The connector panel at the back of a robot's base. Its outer face is upright; y runs from the centreline, z from the bench.

- Stands on a steel plate at z = 7, with M3 threads 13 mm inside the outer face at y = ±30.
- A frame tongue, 60 wide at z = 105 to 117, ends 2.2 behind the outer face.
- Computer ports from z = 16.6 up: 16 x 13.5 at y = -27.75, and 13.3 x 15.6 at y = ±9.
- M16 inlet at (31, 24), with a flat 7 above its centre; 19 x 12.7 switch at (31, 45); M12 fuse at (11, 45).
- 16 x 11 terminal at (23, 67), screws ±13; 58 x 12 terminal at (0, 88), screws ±33.
- 40 mm fan at (-18, 57), M3 holes on a 32 square.
- The outer shell is screwed on at (±65, 25), M3.
- Plugs push with up to 40 N.
- 150 a year.

Many cut-outs and one fold suit laser-cut sheet: 2 mm aluminium 5052, which bends over a 2 mm inside radius without trouble. An 18 mm foot takes the two floor screws.

Held only by its foot's screws, the 92 mm wide sheet would lean about 2.3 mm under 40 N at the upper terminal, 0.7 mm of it because the foot bends too, even before counting the cut-outs. I therefore run it up to z = 116, so that it meets the frame's tongue after 0.2 mm.

Two ears widen it to 144 mm behind the shell's screws and hold pressed-in M3 nuts in 4.2 mm holes. The ports have 0.5 mm of play all round. The inlet's hole keeps a flat, so that tightening the plug cannot turn it. Seven slots, 3 mm high with 2 mm bars between them, pass the fan's air and keep fingers out.

CAD program (FreeCAD, mm):

```python
"""Rear panel. X points out of its outer face, which lies at x = 121; y and z run as in the brief."""

import math
import FreeCAD as App
import Part
from FreeCAD import Vector

FOOT_H = 2
PLINTH_T = 5
FLOOR_Z = FOOT_H + PLINTH_T
REAR_SCREWS = [(-65, 25), (65, 25)]
PANEL_X = 121
PANEL_T = 2
PANEL_HALF = 46
PANEL_TOP = 116
PANEL_FOOT = 18
PANEL_SCREWS, PANEL_EAR, CLINCH_HOLE = [(108, -30), (108, 30)], 14, 4.2
BOARD_Z, PCB_T = FLOOR_Z + 8, 1.6
COMPUTER_AT = (76.5, -10)
PORTS = [(-17.75, 16, 13.5), (1, 13.3, 15.6), (19, 13.3, 15.6)]  # RJ45 and two double USB A: y on the computer, width, height
INLET_AT, SWITCH_AT, FUSE_AT, SAFETY_AT, FAN_AT, TERMINAL_AT = (31, 24), (31, 45), (11, 45), (23, 67), (-18, 57), (0, 88)  # y, z on the rear panel
INLET_THREAD, INLET_FLAT = 16, 7  # the inlet is M12, T-coded (IEC 61076-2-111); a flat on its M16 x 1.5 bush keeps it from turning
FAN_HOLES, TERMINAL_HOLES, SAFETY_HOLES, SAFETY_SIZE = [(a, b) for a in (-16, 16) for b in (-16, 16)], (-33, 33), (-13, 13), (16, 11)
CLEAR = {2: 2.4, 2.5: 2.9, 3: 3.4, 4: 4.5, 5: 5.5, 6: 6.6}

inner = PANEL_X - PANEL_T


def plate(*curves):
    """A closed outline on the panel's inner face, as thick as the panel."""
    wire = Part.Wire([c.toShape() for c in curves])
    return Part.Face(wire).extrude(Vector(PANEL_T, 0, 0))


def window(y, z, wide, high):
    """A rectangle about (y, z), through the upright face."""
    return Part.makeBox(PANEL_T, wide, high, Vector(inner, y - wide / 2, z - high / 2))


def bore(y, z, r):
    """A round hole at (y, z), through the upright face."""
    return Part.makeCylinder(r, PANEL_T, Vector(inner, y, z), Vector(1, 0, 0))


def slot(y, z, long, high):
    """A slot along y with round ends, about (y, z); long is its overall length."""
    r = high / 2
    a = long / 2 - r
    p1, p2 = Vector(inner, y - a, z - r), Vector(inner, y + a, z - r)
    p3, p4 = Vector(inner, y + a, z + r), Vector(inner, y - a, z + r)
    return plate(
        Part.LineSegment(p1, p2),
        Part.Arc(p2, Vector(inner, y + a + r, z), p3),
        Part.LineSegment(p3, p4),
        Part.Arc(p4, Vector(inner, y - a - r, z), p1),
    )


def inlet_hole():
    """A round hole with a flat at its top."""
    y, z = INLET_AT
    r, flat = INLET_THREAD / 2 + 0.1, INLET_FLAT + 0.1
    half = math.sqrt(r**2 - flat**2)
    left, right = Vector(inner, y - half, z + flat), Vector(inner, y + half, z + flat)
    return plate(Part.Arc(left, Vector(inner, y, z - r), right), Part.LineSegment(right, left))


def panel_cutouts():
    """In the panel's upright face, as (y, z)."""
    cuts = []
    for y, wide, high in PORTS:
        cuts.append(window(COMPUTER_AT[1] + y, BOARD_Z + PCB_T + high / 2, wide + 1, high + 1))
    cuts.append(inlet_hole())
    cuts.append(bore(*FUSE_AT, 6.1))
    cuts.append(window(*SAFETY_AT, SAFETY_SIZE[0] + 0.6, SAFETY_SIZE[1] + 0.6))
    cuts += [bore(SAFETY_AT[0] + y, SAFETY_AT[1], CLEAR[3] / 2) for y in SAFETY_HOLES]
    cuts += [bore(y, z, CLINCH_HOLE / 2) for y, z in REAR_SCREWS]
    cuts.append(window(*SWITCH_AT, 19.2, 12.9))
    cuts.append(window(*TERMINAL_AT, 58.6, 12.6))
    cuts += [bore(TERMINAL_AT[0] + y, TERMINAL_AT[1], CLEAR[3] / 2) for y in TERMINAL_HOLES]
    cuts += [bore(FAN_AT[0] + y, FAN_AT[1] + z, CLEAR[3] / 2) for y, z in FAN_HOLES]
    for z, long in ((-15, 20), (-10, 30), (-5, 36), (0, 38), (5, 36), (10, 30), (15, 20)):
        cuts.append(slot(FAN_AT[0], FAN_AT[1] + z, long, 3))
    return cuts


def panel_ears():
    """They reach out behind the rear shell's screws."""
    y, z = REAR_SCREWS[1]
    return slot(0, z, 2 * y + PANEL_EAR, PANEL_EAR)


def bent_sheet():
    """The upright face and its foot, with the bend between them."""
    def at(x, z):
        return Vector(x, -PANEL_HALF, z)

    r_out, r_in = 2 * PANEL_T, PANEL_T
    cx, cz = PANEL_X - r_out, FLOOR_Z + r_out  # centre of the bend
    k = math.sqrt(0.5)
    foot_x = PANEL_X - PANEL_FOOT
    curves = [
        Part.LineSegment(at(foot_x, FLOOR_Z), at(cx, FLOOR_Z)),
        Part.Arc(at(cx, FLOOR_Z), at(cx + k * r_out, cz - k * r_out), at(PANEL_X, cz)),
        Part.LineSegment(at(PANEL_X, cz), at(PANEL_X, PANEL_TOP)),
        Part.LineSegment(at(PANEL_X, PANEL_TOP), at(inner, PANEL_TOP)),
        Part.LineSegment(at(inner, PANEL_TOP), at(inner, cz)),
        Part.Arc(at(inner, cz), at(cx + k * r_in, cz - k * r_in), at(cx, FLOOR_Z + PANEL_T)),
        Part.LineSegment(at(cx, FLOOR_Z + PANEL_T), at(foot_x, FLOOR_Z + PANEL_T)),
        Part.LineSegment(at(foot_x, FLOOR_Z + PANEL_T), at(foot_x, FLOOR_Z)),
    ]
    wire = Part.Wire([c.toShape() for c in curves])
    return Part.Face(wire).extrude(Vector(0, 2 * PANEL_HALF, 0))


panel = bent_sheet().fuse(panel_ears()).removeSplitter()
screw_holes = [Part.makeCylinder(CLEAR[3] / 2, PANEL_T, Vector(x, y, FLOOR_Z)) for x, y in PANEL_SCREWS]
panel = panel.cut(panel_cutouts() + screw_holes).removeSplitter()

result = panel
Part.show(result)
```
